The wheels of our inspection robot need a white trim cover that hides the screws and keeps stones off them. Distances run outward from the wheel's middle plane. It fastens to a metal ring whose face is at 34.5, by four M4 cap screws (heads 7 across, 4 high) on a 174 circle. Between the ring and the hub lie other screw heads, up to 37.2 high. A metal dome 92 across stands in the middle and stays visible; its top is at 54, and nothing may stand beyond that. The tyre's side wall is at 35 from about 206 to 224 across, and turns with the cover. It sees kicks, washing and sun. We need 400 a year, and a fitter takes it off at each tyre change.

At 400 a year a simple aluminium mould pays, and the shape opens straight along the axle without slides. ABS takes kicks, and white paint shields it from the sun.

The face is 2.5 mm thick with its underside at 40.5, so it clears the highest screw head by 3.3. Its hole is 92.6, which leaves 0.3 round the dome. Outside the screws a bevel steps down to a 2 mm brim, 216 across, which lies 1 mm off the tyre's side wall and covers the metal ring's edge.

Four bosses reach down to the ring at 34.5, so the screws pull on solid plastic and don't bend the face. Wells 6 deep sink the 4 mm heads and leave 2.5 mm under them. Bosses and wells taper by 2 degrees or more to leave the mould.

The part in CadQuery (millimetres):

```python
"""Wheel cover."""

import math
import cadquery as cq

CLEAR = {2: 2.4, 3: 3.4, 4: 4.5, 5: 5.5, 6: 6.6}  # ISO 273 clearance holes


def ring_of(radius, count, start=0):
    return [(radius * math.cos(math.radians(start + k * 360 / count)), radius * math.sin(math.radians(start + k * 360 / count))) for k in range(count)]


MOULD_DRAFT = 1
WHEEL_COVER = [(46.3, 40.5), (46.3, 43), (91.5, 43), (97, 38.5), (108, 38), (108, 36), (96, 36), (90.5, 40.5)]  # a raised face, a bevel and a flat brim
WHEEL_COVER_SCREWS, WHEEL_COVER_BORE = ring_of(87, 4), (3.8, 6)
BEAD_RING_FACE = 34.5


def lean(angle):
    return math.tan(math.radians(angle))


def cones(points, z, bottom, top, height):
    cone = cq.Solid.makeCone(bottom, top, height)
    return cq.Workplane("XY", origin=(0, 0, z)).pushPoints(points).eachpoint(cone)


def screw_wells():
    """The wells for the heads of the wheel cover's screws, with their draft."""
    r, deep = WHEEL_COVER_BORE
    return cones(WHEEL_COVER_SCREWS, WHEEL_COVER[1][1] - deep, r, r + deep * lean(2 * MOULD_DRAFT), deep)


face = WHEEL_COVER[1][1]
cover = (
    cq.Workplane("XZ")
    .polyline(WHEEL_COVER)
    .close()
    .revolve(360, (0, 0, 0), (0, 1, 0))
    .union(cones(WHEEL_COVER_SCREWS, BEAD_RING_FACE, 5.7, 6, face - 2 - BEAD_RING_FACE))
    .copyWorkplane(cq.Workplane("XY", origin=(0, 0, face)))
    .pushPoints(WHEEL_COVER_SCREWS)
    .hole(CLEAR[4], face - BEAD_RING_FACE)
    .cut(screw_wells())
)

result = cover
```
